A stern thruster's motor runs dry in a slim pod, down to 100 m of sea water (proof 12.5 bar). This part is the pod's middle, between a nose and an end bell. Stations run from its front end.
- Length 90 mm between the neighbours' shoulders; outside flush with them at 44 mm.
- Both neighbours enter it by 15 mm, 37.94 mm across. Their first 6 mm are 38.94 mm, with M3 threads 4 mm in, at 60°, 180° and 300°. The end bell's bearing retainer, 33 mm across, reaches further in, to station 72.4.
- Each has an O-ring 34 x 2 in a groove of 34.8 mm root, 10 mm in; it mustn't be cut on the way.
- Stator: 36 mm across, stations 25 to 65, bonded in from the front; its windings stand out 6 mm at each end, 32.4 mm across.
- The 140 W motor's heat must reach the water.
- The pod's zinc anode sits on the end bell; the stainless screws, in bare threads, must connect can and nose to it.
- Thrust 40 N along the axis. 40 a year.

Pressure asks little here: 1.25 x 22 / 3 = 9 MPa in the thinnest sealed wall. Heat and seals set the shape. It is turned from 6061 tube, which conducts well, and hard anodised against the sea. The coating insulates, so the six countersinks are left bare: through them the screws connect the can to the anode.

The stator beds in a 36.04 mm bore, with 4 mm of metal between it and the water. It slides in from the front to a shoulder at station 65. Behind that the bore is 34 mm, so the windings pass with 0.8 mm to spare and the bearing retainer with 0.5 mm.

At both ends the seal bore is 38 mm, which squeezes the O-ring by a fifth. The first 6.2 mm are opened to 39 mm: the ring, 38.8 mm across on its groove, then passes the screw holes untouched, and an 18° cone leads it into the bore. Three countersunk M3 screws hold each end. They lie outside the seals, so they need none of their own.

The part in build123d (millimetres):

```python
"""Pod can."""

import math
from typing import NamedTuple
from build123d import *

POD_R = 22
CAN_L, CAN_SEAL_R, POD_SPIGOT = 90, 19, 15
CAN_SCREW_Y, CAN_ANGLES = 4, (60, 180, 300)
CAN_LAND_R, CAN_LAND_L = 19.5, 6.2  # the O-rings pass the screw holes untouched
DRY_STATOR = (10, 18, 25, 65)  # bore radius, outer radius, from, to
PITCH = {2: 0.4, 3: 0.5, 4: 0.7, 5: 0.8, 6: 1, 10: 1.5, 12: 1, 16: 1}
CLEAR = {2: 2.4, 3: 3.4, 4: 4.5, 5: 5.5, 6: 6.6}
UP = (0, 0, 1)
AFT = (0, 1, 0)


def sketch(*points, on=Plane.XY):
    """A closed outline. As on a drawing, a corner may carry "C0.5" (chamfer) or "R3" (radius); "A800" reaches the point by an arc, which turns left if positive."""
    corners, path = [Vector(p[0], p[1]) for p in points], []
    for k, (p, c) in enumerate(zip(points, corners)):
        mark, size = (p[2][0], float(p[2][1:])) if len(p) > 2 else ("", 0)
        back, ahead = (corners[k - 1] - c).normalized(), (corners[(k + 1) % len(points)] - c).normalized()
        if mark == "C":
            path += [(c + back * size, 0), (c + ahead * size, 0)]
        elif mark == "R":
            leg = size / math.tan(math.acos(back.dot(ahead)) / 2)
            path += [(c + back * leg, 0), (c + ahead * leg, math.copysign(size, ahead.cross(back).Z))]
        else:
            path.append((c, size))
    edges = []
    for (a, _), (b, radius) in zip(path[-1:] + path, path):
        if radius:
            sag = radius - math.copysign(math.sqrt(max(radius**2 - (b - a).length ** 2 / 4, 0)), radius)
            edges.append(Edge.make_three_point_arc(a, (a + b) / 2 + (b - a).normalized().cross(Vector(UP)) * sag, b))
        elif (b - a).length > 1e-6:
            edges.append(Edge.make_line(a, b))
    return on * Face(Wire(edges))


def polar(r, angle):
    return r * math.cos(math.radians(angle)), r * math.sin(math.radians(angle))


def radial(angle, y, r):
    x, z = polar(1, angle)
    return Plane(origin=(r * x, y, r * z), x_dir=AFT, z_dir=(x, 0, z)).location


def round_about(angles, ys, r):
    return [radial(a, y, r) for y in ys for a in angles]


class Holes(NamedTuple):
    """Like holes: plain, dimple (drilled so deep and no further), reamed, sunk (for a countersunk screw of size d), tapped (through) or blind (tapped so deep, and drilled on so much further)."""

    kind: str
    d: float
    depth: float
    spots: list
    further: float = 0

    @property
    def core(self):
        return self.d - PITCH[self.d]

    @property
    def drilled(self):
        return self.depth + max(self.further, 2 * PITCH[self.d]) if self.kind == "blind" else self.depth

    @property
    def threads(self):
        return [{"male": False, "d": self.d, "pitch": PITCH[self.d], "from": list(s.position), "to": list((s * Pos(0, 0, -self.depth)).position)} for s in self.spots]


def drill(*rows):
    for row in rows:
        with Locations(*row.spots):
            if row.kind == "sunk":
                CounterSinkHole(CLEAR[row.d] / 2, 1.12 * row.d, row.depth, 90)  # ISO 10642
            else:
                Hole(row.d / 2, row.depth)
            if row.kind == "blind":
                Hole(row.core / 2, row.drilled)


def turned(section, *holes):
    """A section of (radius, y) revolved about y, then drilled."""
    with BuildPart() as piece:
        revolve(sketch(*section), Axis.Y)
        drill(*holes)
    return piece.part


BELL_Y = CAN_L - POD_SPIGOT
CAN_MOUTH = [(CAN_SEAL_R, CAN_LAND_L + 1.5), (CAN_LAND_R, CAN_LAND_L), (CAN_LAND_R, 0, "C0.3"), (POD_R, 0, "C0.3")]
POD_CAN = [*CAN_MOUTH, *[(p[0], CAN_L - p[1], *p[2:]) for p in reversed(CAN_MOUTH)], (CAN_SEAL_R, BELL_Y - 1), (DRY_STATOR[1] - 1, BELL_Y - 1), (DRY_STATOR[1] - 1, DRY_STATOR[3]),
           (DRY_STATOR[1] + 0.02, DRY_STATOR[3]), (DRY_STATOR[1] + 0.02, POD_SPIGOT + 1, "C0.5"), (CAN_SEAL_R, POD_SPIGOT + 1)]
CAN_SCREWS = Holes("sunk", 3, POD_R - CAN_SEAL_R + 0.5, round_about(CAN_ANGLES, [CAN_SCREW_Y], POD_R) + round_about(CAN_ANGLES, [CAN_L - CAN_SCREW_Y], POD_R))

result = turned(POD_CAN, CAN_SCREWS)
```
